The aircraft lands and crashes on its arm ends. Design the guard that wraps one and serves as its foot. Datum: motor axis at the arm's underside, x outward, sizes in mm.

The arm is 5 thick. Its end has corners at (4.2, 12.2), (10.5, 7.4), (17.8, 5), (20.5, −1.2), (16.8, −7.3), (7, −9.7), (−0.7, −15.3) and (−8, −12.5), and a 3.6 hole at (13, −1). The second and sixth corners are rounded to a radius of 8, the last to 4 and the others to 1.5. Two M3 motor screws at (6.6, 4.6) and (4.6, −6.6) hold the guard through metal bushes: neck 4.5 across and 1.5 long, flange 7. Screws at (−6.6, −4.6) and (−4.6, 6.6), heads 5.7 across, must clamp the bare arm. A key reaches the motor's axis from below.

The craft's lowest screw head is 5.65 below the arm. Knocks reach 150 N. 3,000 a year.

It has to be soft, tough and shaped on every side, and 3,000 a year pays for a mould, so it is injection moulded in TPU.

The foot reaches 6 mm below the arm, which keeps the lowest screw head 0.35 mm off flat ground. It narrows downward, so it slides over grit instead of catching. A wall about 2 mm thick rises round the arm's end to its top face. The pocket starts with 0.1 mm of play and widens at 1.5°, for the mould and for easy fitting.

The floor at the screws is 1.5 mm, as long as the bushes' necks. Metal therefore carries the preload and the TPU is only held. The recesses for the flanges run out through the side. A tapered peg enters the arm's hole and stops the guard from twisting.

Inward the guard ends just short of the two inner screws. A round notch in that inner edge, 2.5 mm in radius about the axis, passes the key and drains water.

The model, in build123d:

```python
"""Arm guard B. For the front right and rear left arm.

z = 0 is the ground under the foot; the arm's underside lies at z = 6. The sizes are those of guard A, which is mirrored in y at the end.
"""

import math
from build123d import *

BOTTOM_T = 2.5
ARM_T = 5
BOTTOM_Z = 3.5
ARM_Z = BOTTOM_Z + BOTTOM_T
ARM_W, ARM_MID = 11, -2  # the arm runs beside the line from the centre to the motor
MOTOR_PCD, MOTOR_TURN = 16, 55  # standard 16 x 16 M3 motor foot, turned so that the leads leave along the arm
PEG_AT, PEG_D = (13, 1), 3.2
PAD = [(-15, ARM_MID - ARM_W / 2, 12), (-9, -10.5, 6), (4.2, -12.2, 1.5), (10.5, -7.4, 8), (17.8, -5, 1.5), (20.5, 1.2, 1.5), (16.8, 7.3, 1.5),
       (7, 9.7, 8), (-0.7, 15.3, 1.5), (-8, 12.5, 4), (-13, 7.5, 8), (-19, ARM_MID + ARM_W / 2, 6)]
GUARD_RIM = [(4.9, -14.4), (11.5, -9.4), (19.3, -6.7), (22.8, 1.2), (18.2, 9.2), (8, 11.7), (-0.3, 17.7), (-7.3, 15.1)]
GUARD_HEEL = (-0.6, 0)  # the guard ends short of the inner motor screws, which clamp on the bare arm
GUARD_FLOOR, GUARD_SOLE, GUARD_DRAIN = 1.5, 0.7, 5
BUSH_D = 4.5
PLAY, HEAD_ROOM, DRAFT, SOFT_EDGE = 0.2, 7.4, 1.5, 0.6
UP = (Align.CENTER, Align.CENTER, Align.MIN)


def outline(corners, plane=Plane.XY):
    """A face from corners (x, y) or (x, y, radius)."""
    area = sum(a[0] * b[1] - b[0] * a[1] for a, b in zip(corners, corners[1:] + corners[:1]))
    with BuildSketch() as sketch:
        Polygon(*[c[:2] for c in corners[::1 if area > 0 else -1]], align=None)
        for x, y, radius in (c for c in corners if len(c) > 2):
            fillet(sketch.vertices().sort_by_distance((x, y, 0))[0], radius)
    return plane * sketch.sketch


def ring_of(count, radius, start=0):
    return [(radius * math.cos(a := math.radians(start + k * 360 / count)), radius * math.sin(a)) for k in range(count)]


MOTOR_SCREWS = ring_of(4, MOTOR_PCD / 2, MOTOR_TURN - 90)
GUARD_SCREWS = MOTOR_SCREWS[:2]


def drafted_room(corners, plane, height):
    """The room for a plate's end, widening upward."""
    with BuildPart() as room:
        loft([offset(outline(corners, plane.offset(z)), PLAY / 2 + z * math.tan(math.radians(DRAFT)), mode=Mode.PRIVATE) for z in (0, height)], ruled=True)
    return room.part


def make_arm_guard_a():
    """For the front left and rear right arm."""
    rim, seat = GUARD_RIM + [GUARD_HEEL], Plane.XY.offset(ARM_Z)
    with BuildPart() as guard:
        loft([outline([(x * GUARD_SOLE, y * GUARD_SOLE) for x, y in rim]), outline(rim, seat)], ruled=True)
        extrude(outline(rim, seat), ARM_T, taper=DRAFT)
        chamfer(guard.edges().group_by(Axis.Z)[-1], SOFT_EDGE)
        add(drafted_room(PAD, seat, ARM_T), mode=Mode.SUBTRACT)
        with Locations((*PEG_AT, ARM_Z)):
            Cone(PEG_D / 2, PEG_D / 2 - 0.1, ARM_T - 0.6, align=UP)
        with BuildSketch(Plane.XY.offset(ARM_Z - GUARD_FLOOR)):
            with PolarLocations(MOTOR_PCD / 2 + 7, 2, MOTOR_TURN - 90, 180):
                SlotCenterToCenter(14, HEAD_ROOM)
        extrude(amount=GUARD_FLOOR - ARM_Z, taper=-2 * DRAFT, mode=Mode.SUBTRACT)
        with Locations(*GUARD_SCREWS):
            Hole((BUSH_D + PLAY / 2) / 2)
        Cone(GUARD_DRAIN / 2 + 0.2, GUARD_DRAIN / 2, ARM_Z, align=UP, mode=Mode.SUBTRACT)
    return guard.part


with BuildPart() as guard:
    add(mirror(make_arm_guard_a(), Plane.XZ, mode=Mode.PRIVATE))

result = guard.part
```
